Under a ceiling fan's turning blades sits a thin round cap that stands still. Your part holds it to the end of the fixed shaft, out of sight, so that the cap goes on and off by hand.

Take the part's upper face as datum. The shaft ends in an M10 x 1 thread, with a nut below and a 20 mm washer on each side of your part. The cap's rim is turned inward to a 162 mm opening. This lip is 0.61 thick, its underside is level with the datum, and the wall outside it is at 86.9 mm radius. It has four gaps, 22 wide and reaching out to 86.2 mm radius, at 90°, and a 3 mm hole at 83.4 mm radius 20° on from each gap. In line with those holes, foam pads 14 across at 72 mm radius push up on your part with about 6 N each. The blades turn 3.6 above the datum.

20,000 a year.

The gaps in the lip suggest a bayonet. The carrier is a flat disc, 161 across, so that it passes the 162 opening, with four lugs 20 wide that reach out to 86 mm radius. The cap is pushed up over them, and after a 20° twist its lip lies on them.

Each lug has an embossed pip, 0.5 high, that drops into the lip's hole. The foam pushes the cap down on the lugs, so the pips stay engaged until someone pushes the cap up and turns it back. The pips end below the lip's upper face and stay clear of the blades.

The load is only the foam's 25 N and the cap's weight, so 1.21 mm DC01 steel will do, stamped in one tool and zinc-plated. Four 50 mm windows save 75 g. They leave spokes 18 wide, which run out to the lugs and take the pads' push. The middle hole is 10.2, a close fit on the thread, to centre the cap.

The part in FreeCAD (millimetres):

```python
"""Cap carrier. The cap's lip lies on its four lugs, each with an embossed pip.

z = 0 is the underside; the datum, the upper face, is at z = CARRIER_T.
"""

import math

import FreeCAD as App
import Part
from FreeCAD import Vector

CARRIER_T = 1.21
CARRIER_D = 161
WINDOW_D = 50
WINDOW_R = 48
CARRIER_LUG_W = 20
CARRIER_LUG_R = 86
PIP_R = 83.4
PIP_D = 1.5
PIP_H = 0.5
LAMP_THREAD = 10

ORIGIN = Vector(0, 0, 0)
Z_AXIS = Vector(0, 0, 1)


def polar_array(shape, start):
    return [shape.rotated(ORIGIN, Z_AXIS, start + 90 * i) for i in range(4)]


def carrier_blank():
    y = CARRIER_LUG_W / 2
    x = math.sqrt(CARRIER_LUG_R**2 - y**2)
    # one bar makes two opposite lugs
    outline = [
        Part.LineSegment(Vector(-x, -y, 0), Vector(x, -y, 0)),
        Part.Arc(Vector(x, -y, 0), Vector(CARRIER_LUG_R, 0, 0), Vector(x, y, 0)),
        Part.LineSegment(Vector(x, y, 0), Vector(-x, y, 0)),
        Part.Arc(Vector(-x, y, 0), Vector(-CARRIER_LUG_R, 0, 0), Vector(-x, -y, 0)),
    ]
    wire = Part.Wire([curve.toShape() for curve in outline])
    lugs = Part.Face(wire).extrude(Vector(0, 0, CARRIER_T))

    disc = Part.makeCylinder(CARRIER_D / 2, CARRIER_T)
    blank = disc.multiFuse([lugs, lugs.rotated(ORIGIN, Z_AXIS, 90)]).removeSplitter()
    upright = [e for e in blank.Edges if e.BoundBox.ZLength > CARRIER_T / 2]
    return blank.makeFillet(1, upright)


lamp_hole = Part.makeCylinder((LAMP_THREAD + 0.2) / 2, CARRIER_T)
window = Part.makeCylinder(WINDOW_D / 2, CARRIER_T, Vector(WINDOW_R, 0, 0))
carrier = carrier_blank().cut([lamp_hole] + polar_array(window, 45))

pip = Part.makeCone(PIP_D / 2 + PIP_H, PIP_D / 2, PIP_H, Vector(PIP_R, 0, 0))
pips = polar_array(pip, 0)

result = carrier.multiFuse([p.translated(Vector(0, 0, CARRIER_T)) for p in pips]).cut(pips)
Part.show(result)
```
